A lathe headstock rides up and down on this slide, held by a 12.66 mm pin put in from behind, with a head 17 mm across and 3 mm thick; positions are from the pin's axis in the plane of the bed's ways. The bed's 55° flanks meet that plane 21.56 mm either side and run 9 mm back, with a 0.4 mm relief down the middle; on the left goes a gib, 3 mm thick at mid height, tapered 2° with its thick end down, held by a 2.4 mm wire entering from below, 28.5 mm left and 3.7 mm back. The feed nut's pad faces right at 27.65 mm, its 10-32 thread 14.5 mm back and 25 mm up, and must be set square to the feed screw. A 4.76 × 5 mm key, 13 mm off the pin, aligns the headstock upright or level, and angles between must be readable to 3°; drilling lifts with 150 N, 71 mm ahead of the feed screw; 1,000 a year.

Height matters first, because a short slide binds. At 77 mm tall, with two thirds of that as the arm, 150 N at 71 mm presses about 210 N on each end, and friction adds some 60 N to the feed.

I mill it from aluminium 6061 and hard anodise it, with bore and threads plugged. The jaws are 7.5 mm deep, 1.5 mm short of the bed's flanks, and the left one slopes 2° for the gib. A set screw from the left clamps the gib's wire.

The web is 11.5 mm thick. The pin's head sits 2.8 mm deep in it and stands 0.2 mm out, into the bed's relief. Two keyways, 2.7 mm deep, cross on the front, one for each spindle position. Round the pin's bore I engrave a line every 2°, longer every 10°.

On the right an ear, 6.35 mm thick, reaches back to the nut. It has a clear hole for the cap screw and, 8 mm above and below, two tapped holes for aligning screws that bridge the 0.5 mm gap to the pad.

CAD program (FreeCAD, mm):

```python
"""Saddle."""

import FreeCAD as App
import Part
from FreeCAD import Vector
from math import radians, tan

INCH = 25.4
EDGE = 0.4  # chamfer of the pin's bore, at the floor of the head's seat
NO10_D = 4.83
NO10_DRILL = 4.0
NO10_CLEAR = 5.2
PIN_BORE = INCH / 2
KEYWAY_W, KEYWAY_DEPTH, KEYWAY_OFFSET = 4.82, 2.7, 13  # with room for the anodising
KEYWAY_PAST = 22  # from the pin to the centre of the round end
BED_W = 42
BED_T = 17.5
TIP_LAND = 0.8
DOVETAIL = 55
SCREW_Y = -3  # leadscrew axis, from the bed's back
SLOPE = tan(radians(DOVETAIL))
FLANK_X = BED_W / 2 + TIP_LAND / SLOPE  # where a flank meets the plane of the ways
SADDLE_W = 69
SADDLE_H = 77
WEB, JAW, SADDLE_CHAMFER = 11.5, 7.5, 0.6
EAR_T, EAR_DEPTH, JAW_LAND = INCH / 4, 20, 0.5
WAY_PLAY = 0.02  # oil film on each face
SCALE_R, SCALE_STEP, TICK_SHORT, TICK_LONG, TICK_DEPTH = 24.5, 2, 5, 9, 0.2
LONG_EVERY = 5
SADDLE_Y = -BED_T - WAY_PLAY
SOCKET_X = FLANK_X + 2 * WAY_PLAY
JAW_REACH = (JAW - JAW_LAND) / SLOPE
EAR_X = SADDLE_W / 2 - EAR_T
EAR_HOLE_Y, EAR_HOLE_Z, ALIGN_SPACING = SCREW_Y - SADDLE_Y, 25, 8
ALIGN_ZS = (EAR_HOLE_Z - ALIGN_SPACING, EAR_HOLE_Z + ALIGN_SPACING)
GIB_T = 3
GIB_TAPER = 2
WIRE_X = -28.5
WIRE_Y = 3.7
WIRE_HOLE = 2.6
WIRE_HOLE_DEPTH = 25
WIRE_SCREW_Z, WIRE_THREAD, WIRE_DRILLED = 7 - SADDLE_H / 2, 6.1, 7.4
PIN_SEAT_D = 18
PIN_SEAT_DEPTH = 2.8

X_AXIS, Y_AXIS = Vector(1, 0, 0), Vector(0, 1, 0)


def gib_back(z):
    """x of the saddle's tapered flank in the floor of the dovetail."""
    return -SOCKET_X - GIB_T + z * tan(radians(GIB_TAPER))


def dovetail_section(z):
    """Outline of the dovetail at height z."""
    left, right = gib_back(z) + JAW_REACH, SOCKET_X - JAW_REACH
    points = [(gib_back(z), 0), (SOCKET_X, 0), (right, JAW - JAW_LAND), (right, JAW),
              (left, JAW), (left, JAW - JAW_LAND)]
    return Part.makePolygon([Vector(x, y, z) for x, y in points + points[:1]])


def keyway(length):
    """Keyway running up from the centre of its round end, at x = z = 0."""
    r = KEYWAY_W / 2
    a, b = Vector(r, -WEB, 0), Vector(r, -WEB, length)
    c, d = Vector(-r, -WEB, length), Vector(-r, -WEB, 0)
    outline = Part.Wire([
        Part.LineSegment(a, b).toShape(),
        Part.LineSegment(b, c).toShape(),
        Part.LineSegment(c, d).toShape(),
        Part.Arc(d, Vector(0, -WEB, -r), a).toShape(),
    ])
    return Part.Face(outline).extrude(Vector(0, KEYWAY_DEPTH, 0))


def tick(length):
    """Tick of the angle scale, on the x axis."""
    points = [(-WEB, -TICK_DEPTH), (TICK_DEPTH - WEB, 0), (-WEB, TICK_DEPTH), (-WEB, -TICK_DEPTH)]
    outline = Part.makePolygon([Vector(SCALE_R, y, z) for y, z in points])
    return Part.Face(outline).extrude(Vector(length, 0, 0))


profile = [(-SADDLE_W / 2, -WEB), (SADDLE_W / 2, -WEB), (SADDLE_W / 2, EAR_DEPTH),
           (EAR_X, EAR_DEPTH), (EAR_X, JAW), (-SADDLE_W / 2, JAW), (-SADDLE_W / 2, -WEB)]
outline = Part.makePolygon([Vector(x, y, -SADDLE_H / 2) for x, y in profile])
saddle = Part.Face(outline).extrude(Vector(0, 0, SADDLE_H))
front = min(saddle.Faces, key=lambda f: f.CenterOfMass.y)
saddle = saddle.makeChamfer(SADDLE_CHAMFER, front.Edges)

# dovetail, tapered on the gib's side
dovetail = Part.makeLoft([dovetail_section(z) for z in (-SADDLE_H / 2, SADDLE_H / 2)], True, True)
saddle = saddle.cut(dovetail)

# keyways for an upright and a level spindle
upright = keyway(SADDLE_H / 2 + KEYWAY_PAST)
upright.translate(Vector(KEYWAY_OFFSET, 0, -KEYWAY_PAST))
level = keyway(SADDLE_W / 2 + KEYWAY_PAST)
level.rotate(Vector(0, 0, 0), Y_AXIS, -90)
level.translate(Vector(KEYWAY_PAST, 0, KEYWAY_OFFSET))
saddle = saddle.cut(upright.fuse(level).removeSplitter())

# pin's bore and the seat of its head
bore = Part.makeCylinder(PIN_BORE / 2, WEB, Vector(0, -WEB, 0), Y_AXIS)
seat = Part.makeCylinder(PIN_SEAT_D / 2, PIN_SEAT_DEPTH, Vector(0, -PIN_SEAT_DEPTH, 0), Y_AXIS)
bore_chamfer = Part.makeCone(PIN_BORE / 2, PIN_BORE / 2 + EDGE, EDGE,
                             Vector(0, -PIN_SEAT_DEPTH - EDGE, 0), Y_AXIS)
saddle = saddle.cut(bore).cut(seat).cut(bore_chamfer)

# holes in the ear
for diameter, z in [(NO10_CLEAR, EAR_HOLE_Z)] + [(NO10_D, z) for z in ALIGN_ZS]:
    saddle = saddle.cut(Part.makeCylinder(diameter / 2, EAR_T, Vector(EAR_X, EAR_HOLE_Y, z), X_AXIS))

# wire hole and its tapped clamping screw hole
wire_hole = Part.makeCylinder(WIRE_HOLE / 2, WIRE_HOLE_DEPTH, Vector(WIRE_X, WIRE_Y, -SADDLE_H / 2))
screw_origin = Vector(-SADDLE_W / 2, WIRE_Y, WIRE_SCREW_Z)
thread = Part.makeCylinder(NO10_D / 2, WIRE_THREAD, screw_origin, X_AXIS)
drilled = Part.makeCylinder(NO10_DRILL / 2, WIRE_DRILLED, screw_origin, X_AXIS)
saddle = saddle.cut(wire_hole).cut(thread).cut(drilled)

# angle scale
short, long = tick(TICK_SHORT), tick(TICK_LONG)
ticks = Part.makeCompound([
    (short if k % LONG_EVERY else long).rotated(Vector(0, 0, 0), Y_AXIS, k * SCALE_STEP)
    for k in range(360 // SCALE_STEP)
])
saddle = saddle.cut(ticks)

result = saddle
Part.show(result)
```
